- Holds a vacuum gripper's suction cup and closes the filter chamber above it. Datum: the joint with the flange above, on the tool axis.
- Flange: 32 across, with a recess 20 across and two M3 threads at x = ±13. The bolts are M3 x 14 cap screws, and the flange takes 9 mm of them.
- Filter: its rim's underside lies 2 above the joint. A gasket 17.6 across, 11.6 inside and 2 thick seals against it, squeezed to 1.5.
- Cup: its flat top, 21.5 across, bears on the underside 10 below the joint. A hollow M6 screw with a 7.5 shoulder seats there; its thread goes 9.4 up.
- Loads: 64 N of pull on the screw; a 100 N sideways knock 24 below the joint.
- A spanner must be able to hold it. It works close to the parts and must not catch on them.
- 1,000 a year are needed.

The cup's screw needs a strong thread and the gasket a true face, so the adapter is turned from 6061-T6, with flats and pockets milled after. It is anodised blue.

The body is 32 across, like the flange, and 10 high. A nipple of 19.92 rises 1.5 into the flange's recess and centres the joint. A recess 18 across and 1 deep in its top holds the gasket; from its floor to the filter is 1.5, which sets the squeeze.

The M6 thread runs right through, so the air goes up the hollow screw into the filter chamber. The bolts sit in pockets 5 deep and 6.4 wide, open to the side. That leaves 5 of metal under each head and 14 - 5 = 9 of screw in the flange. The lower edge is rounded at R5 so that it slides off a part, and two flats 28 apart take the spanner.

CAD program (build123d, mm):

```python
"""Cup adapter. The origin is on the tool axis in the underside, 10 below the joint with the flange; z points up to the flange."""

from build123d import *

ADAPTER_H = 10
CLEAR = {2.5: 2.9, 3: 3.4, 4: 4.5, 6: 6.6}
FLANGE_D = 32
FLANGE_PCD = 26
FILTER_D = 20
GASKET_D = 17.6
GASKET_T = 2
FILTER_UP = 2
NIPPLE_H = 1.5
GASKET_SQUEEZE = 0.5
ADAPTER_R, ADAPTER_AF, ADAPTER_FLAT_H, BOLT_POCKET_W, BOLT_POCKET_H = 5, 28, 6, 6.4, 5
UP, DOWN = (Align.CENTER, Align.CENTER, Align.MIN), (Align.CENTER, Align.CENTER, Align.MAX)
CUT = Mode.SUBTRACT


def bored(d, depth):
    Cylinder(d / 2, depth, align=DOWN, mode=CUT)


def rims(part, radius):
    return part.edges().filter_by(GeomType.CIRCLE).filter_by(lambda e: abs(e.radius - radius) < 1e-3).sort_by(Axis.Z)


with BuildPart() as adapter:
    Cylinder(FLANGE_D / 2, ADAPTER_H, align=UP)
    fillet(rims(adapter, FLANGE_D / 2)[0], ADAPTER_R)
    chamfer(rims(adapter, FLANGE_D / 2)[-1], 0.3)
    with Locations((0, 0, ADAPTER_H + NIPPLE_H)):
        Cylinder(FILTER_D / 2 - 0.04, NIPPLE_H, align=DOWN)
        bored(GASKET_D + 0.4, NIPPLE_H - FILTER_UP + GASKET_T - GASKET_SQUEEZE)
    chamfer(rims(adapter, FILTER_D / 2 - 0.04)[-1], 0.3)
    Hole(6 / 2)  # M6 cup thread
    with GridLocations(0, ADAPTER_AF + 4, 1, 2):
        Box(FLANGE_D, 4, ADAPTER_FLAT_H, align=UP, mode=CUT)
    with BuildSketch():
        with GridLocations(FLANGE_PCD + BOLT_POCKET_W, 0, 2, 1):
            SlotCenterToCenter(BOLT_POCKET_W, BOLT_POCKET_W)
    extrude(amount=BOLT_POCKET_H, mode=CUT)
    with GridLocations(FLANGE_PCD, 0, 2, 1):
        Hole(CLEAR[3] / 2)

result = adapter.part
```
